A processor cold plate needs its upper housing, which brings coolant to the fins and takes it away. Datum: centre of the underside; x right, y rearward, z up, in mm.

- Base: flat, with M3 threads at (±33, ±33), (0, ±34), (±39.5, 12) and (±39.5, −16); the screws are 16 long and may enter 4.
- On it stands a fin block, 49.75 x 44 x 3.5, with a loose 0.5 plate on top, 61.6 x 53.6. Between x = ±24 the plate's front and rear edges are hollowed in an arc, to y = ±18 at the middle. Coolant must enter only through the plate's central slot, 50 x 3 along x. It returns round the fins and up past the plate's front edge.
- A port block seats on the front face, y = −39, with 5 mm ways at x = ±16.5, z = 8.5 (left is inlet) and 5 x 1 O-rings. Its M2.5 screws at x = ±5.3, z = 10 enter 5.
- Brackets stand 43.2 either side; top limit z = 20.8.
- PG25, which attacks aluminium; 3 bar, 9 bar proof.
- 2,000 a year.

The coolant rules out aluminium, so I mill the cover from copper plate, in three set-ups: underside, top and front.

A room of 62 x 54 x 4.2 leaves gutters round the fins and 0.2 above the loose plate. In its ceiling a header, 48 x 5, feeds the slot. A groove 1 deep round it gives a 1.5 cord 1.2 of height, a 20% squeeze, which also holds the plate down. The outer groove is 1.15 deep, for 23%.

Two 4.5 passages are drilled from the front. The left one runs 39 to the header, and the right one 15 to a riser at y = −24. At z = 8.5 the inlet passage clears the header's seal groove by 1.05.

Screw floors lie at 12 in the corner pockets and 12.5 along the rim, so the screws enter the base by 4 and 3.5. The top stands at 15.7, which leaves 4.7 of copper over the header.

CAD program (FreeCAD, mm):

```python
"""Cover."""

import FreeCAD as App
import Part
from FreeCAD import Vector

COVER_W, COVER_L, COVER_R = 86, 78, 7
RIM_H, STEP_H, TERRACE_H, TOP_H, POCKET_H, SEAT_H = 13, 13.8, 14.5, 15.7, 12, 12.5
STEP_W, STEP_L, STEP_R, STEP_FILLET = 82, 75, 5.5, 1.6
TOP_X, TOP_FRONT, TOP_REAR, TOP_R, KEY_X, KEY_Y, TONGUE_X, TONGUE_Y = 38.5, -35, 24.5, 1.8, 21, -29, 5.5, 32
NOTCH_Y, NOTCH_R, FRONT_NOTCH_X, REAR_NOTCH_X = 20.5, 4, 27.5, 22.5
TERRACE_X, TERRACE_Y, RECESS_X, RECESS_Y = 25.5, 29, 28, 34
POCKET_X, POCKET_Y, POCKET_W, POCKET_L, POCKET_R = 34.5, 29.4, 10, 13.8, 3.5
EDGE, BLEND, SEAT_D = 0.4, 1, 6.4
CORNER, MID_Y, SIDE_X, SIDE_YS = 33, 34, 39.5, (12, -16)
M3_CLEAR = 3.4
M25 = 2.5
M25_CORE = 2.05
ROOM_W, ROOM_L, ROOM_R, ROOM_H = 62, 54, 5, 4.2
HEADER_L, HEADER_W, HEADER_H, RISER_Y, PASSAGE_D = 48, 5, 11, -24, 4.5
GROOVE_W = 2.2
GROOVE_OFF = 2.3
GROOVE_H = 1.15
SLOT_GROOVE_H = 1
GLAND_H = 0.8
GLAND_D = 7
PORT_X, PORT_H, BOLT_X, BOLT_UP = 16.5, 8.5, 5.3, 1.5
BOLT_TAP = 6
BOLT_DRILL = 7.5
HALF_L = COVER_L / 2
SIDES = (-1, 1)
CORNER_SCREWS = [(i * CORNER, j * CORNER) for i in SIDES for j in SIDES]
RIM_SEATS = [(0, j * MID_Y, j * 90) for j in SIDES] + [(i * SIDE_X, y, 90 - 90 * i) for i in SIDES for y in SIDE_YS]
RIM_SCREWS = [seat[:2] for seat in RIM_SEATS]
BOLTS = [(i * BOLT_X, BOLT_UP) for i in SIDES]


def both_sides(right):
    return right + [(-x, y) for x, y in reversed(right)]


def plate(width, length, radius, height):
    """A plate with rounded corners, standing on the XY plane."""
    box = Part.makeBox(width, length, height, Vector(-width / 2, -length / 2, 0))
    corners = [(i * width / 2, j * length / 2) for i in SIDES for j in SIDES]
    return round_corners(box, corners, height, radius)


def round_corners(body, points, height, radius):
    """Round the upright edges that stand at the given points."""
    edges = []
    for x, y in points:
        middle = Vector(x, y, height / 2)
        edges.append(min(body.Edges, key=lambda e: e.CenterOfMass.distanceToPoint(middle)))
    return body.makeFillet(radius, edges)


def top_edges(body):
    """The edges of the highest face."""
    return max(body.Faces, key=lambda f: f.CenterOfMass.z).Edges


def slot(length, width, height):
    """A slot along X with round ends, standing on the XY plane."""
    r = width / 2
    s = length / 2 - r
    curves = [
        Part.LineSegment(Vector(-s, -r, 0), Vector(s, -r, 0)),
        Part.Arc(Vector(s, -r, 0), Vector(s + r, 0, 0), Vector(s, r, 0)),
        Part.LineSegment(Vector(s, r, 0), Vector(-s, r, 0)),
        Part.Arc(Vector(-s, r, 0), Vector(-s - r, 0, 0), Vector(-s, -r, 0)),
    ]
    wire = Part.Wire([c.toShape() for c in curves])
    return Part.Face(wire).extrude(Vector(0, 0, height))


def front_bore(x, z, diameter, bore_diameter, bore_depth, depth):
    """A counterbored hole that runs in from the front face."""
    start, inward = Vector(x, -HALF_L, z), Vector(0, 1, 0)
    hole = Part.makeCylinder(diameter / 2, depth, start, inward)
    return hole.fuse(Part.makeCylinder(bore_diameter / 2, bore_depth, start, inward))


pockets = [
    plate(POCKET_W, POCKET_L, POCKET_R, TOP_H).translated(Vector(i * POCKET_X, j * POCKET_Y, 0))
    for i in SIDES
    for j in SIDES
]

rim = plate(COVER_W, COVER_L, COVER_R, RIM_H)
rim = rim.makeChamfer(EDGE, top_edges(rim))

recess = Part.makeBox(2 * RECESS_X, 2 * STEP_R, STEP_H, Vector(-RECESS_X, RECESS_Y, 0))
step = plate(STEP_W, STEP_L, STEP_R, STEP_H).cut(recess)
step = round_corners(step, both_sides([(RECESS_X, RECESS_Y), (RECESS_X, STEP_L / 2)]), STEP_H, STEP_FILLET)
step = step.cut(pockets)
step = step.makeChamfer(EDGE, top_edges(step))

terrace = plate(2 * TERRACE_X, 2 * (TERRACE_Y - NOTCH_Y), TOP_R, TERRACE_H)
terrace = terrace.makeChamfer(EDGE, top_edges(terrace)).translated(Vector(0, NOTCH_Y, 0))

outline = both_sides([(FRONT_NOTCH_X, -NOTCH_Y), (TOP_X, -NOTCH_Y), (TOP_X, NOTCH_Y), (REAR_NOTCH_X, NOTCH_Y),
                      (REAR_NOTCH_X, TOP_REAR), (TONGUE_X, TOP_REAR), (TONGUE_X, TONGUE_Y)])
outline += [(-FRONT_NOTCH_X, TOP_FRONT), (KEY_X, TOP_FRONT), (KEY_X, KEY_Y), (FRONT_NOTCH_X, KEY_Y)]
notches = both_sides(outline[:1])
top_wire = Part.makePolygon([Vector(x, y, 0) for x, y in outline + outline[:1]])
top = Part.Face(top_wire).extrude(Vector(0, 0, TOP_H))
top = round_corners(top, notches, TOP_H, NOTCH_R)
top = round_corners(top, [p for p in outline if p not in notches], TOP_H, TOP_R)
top = top.makeFillet(BLEND, top_edges(top))

cover = rim.fuse(step).fuse(terrace).fuse(top).removeSplitter()
cover = cover.cut([pocket.translated(Vector(0, 0, POCKET_H)) for pocket in pockets])
for x, y, angle in RIM_SEATS:
    seat = slot(2 * SEAT_D, SEAT_D, TOP_H).translated(Vector(SEAT_D / 2, 0, 0))
    seat = seat.rotated(Vector(0, 0, 0), Vector(0, 0, 1), angle).translated(Vector(x, y, SEAT_H))
    cover = cover.cut(seat)
cover = cover.cut([Part.makeCylinder(M3_CLEAR / 2, TOP_H, Vector(x, y, 0)) for x, y in CORNER_SCREWS + RIM_SCREWS])

# Fin room, inlet header, outlet riser and the two seal grooves
cover = cover.cut(plate(ROOM_W, ROOM_L, ROOM_R, ROOM_H))
cover = cover.cut(slot(HEADER_L, HEADER_W, HEADER_H))
cover = cover.cut(Part.makeCylinder(HEADER_W / 2, HEADER_H, Vector(PORT_X, RISER_Y, 0)))
outer, inner = GROOVE_OFF + GROOVE_W / 2, GROOVE_OFF - GROOVE_W / 2
room_groove = plate(ROOM_W + 2 * outer, ROOM_L + 2 * outer, ROOM_R + outer, GROOVE_H).cut(
    plate(ROOM_W + 2 * inner, ROOM_L + 2 * inner, ROOM_R + inner, GROOVE_H)
)
header_groove = slot(HEADER_L + 2 * outer, HEADER_W + 2 * outer, ROOM_H + SLOT_GROOVE_H).cut(
    slot(HEADER_L + 2 * inner, HEADER_W + 2 * inner, ROOM_H + SLOT_GROOVE_H)
)
cover = cover.cut(room_groove).cut(header_groove)

# The inlet runs over the flow plate to the header, the outlet to the riser
for x, end in ((-PORT_X, 0), (PORT_X, RISER_Y)):
    cover = cover.cut(front_bore(x, PORT_H, PASSAGE_D, GLAND_D, GLAND_H, HALF_L + end))
for x, y in BOLTS:
    cover = cover.cut(front_bore(x, PORT_H + y, M25_CORE, M25, BOLT_TAP, BOLT_DRILL))

result = cover.removeSplitter()
Part.show(result)
```
